When a crew unplugs a drone's battery, up to 100 N pulls on the plug fixed in the aircraft, and this piece must keep it in its plastic holder. The plug is 21 x 10.5 mm with a groove round it, 1 mm deep and 2.65 mm wide. Measured from the plug's axis, two M3 threaded inserts lie at 15.5 mm to either side and 5.5 mm up. The holder is open from above, with a recess 39.6 mm wide that reaches 5.3 mm below the axis. Plug and leads are already in place when the piece goes in, and a worn plug must be replaceable; 1,000 a year.

Since the plug stands 1 mm proud on both sides of its groove, a closed ring can't get into it, with or without the leads. A fork can: it slides down into the groove from above and is then screwed fast.

I rout it from 2.5 mm phenolic laminate, which fits the 2.65 mm groove, insulates next to the battery's terminals and needs no tooling. The opening is 19.3 mm wide, which leaves 0.15 mm of play on each side of the grooved neck. The fork then overlaps the plug's body by 0.85 mm on both sides and along the top.

Each leg takes 50 N about 5.5 mm from its screw. Across the 3.2 mm screw hole, where some 11 mm of width is left, that bends the laminate with about 24 MPa, well within its strength. The fork is 39 mm wide to fill the recess, and its legs reach 5 mm below the axis, nearly to the plug's lower face. Their tips are rounded so that they find the groove.

CAD program (build123d, mm):

```python
"""Plug retainer. A fork that slides down into the plug's groove; its origin is on the plug's axis."""

from build123d import *

PLATE_T = 2.5  # thickness of the laminate
M3_HOLE = 3.2
XT90_W = 21
XT90_T = 10.5
XT90_PLAY = 0.15  # on each side
NECK_DEPTH, RETAINER_W, RETAINER_LOW, RETAINER_HIGH, RETAINER_SCREW = 1, 39, -5, 10.5, (15.5, 5.5)  # a fork in the groove behind the plug's body takes the pull
SIDES = (1, -1)


def rounded(corners):
    """A face through corners (x, y, radius)."""
    with BuildSketch() as shape:
        face = Face(Wire.make_polygon([c[:2] for c in corners]))
        add(face if face.normal_at().Z > 0 else -face)
        for x, y, radius in corners:
            if radius:
                fillet(shape.vertices().sort_by_distance((x, y, 0))[0], radius)
    return shape.sketch


RETAINER_SPOTS = [(side * RETAINER_SCREW[0], RETAINER_SCREW[1]) for side in SIDES]

inner, crotch, outer = XT90_W / 2 - NECK_DEPTH + XT90_PLAY, XT90_T / 2 - NECK_DEPTH + XT90_PLAY, RETAINER_W / 2
half = [(inner, crotch, 1.5), (inner, RETAINER_LOW, 1), (inner + 5, RETAINER_LOW, 2), (outer, 2, 4), (outer, RETAINER_HIGH, 3)]
outline = rounded(half + [(-x, y, radius) for x, y, radius in reversed(half)])
with BuildPart() as fork:
    with BuildSketch():
        add(outline)
        with Locations(RETAINER_SPOTS):
            Circle(M3_HOLE / 2, mode=Mode.SUBTRACT)
    extrude(amount=PLATE_T)

result = fork.part
```
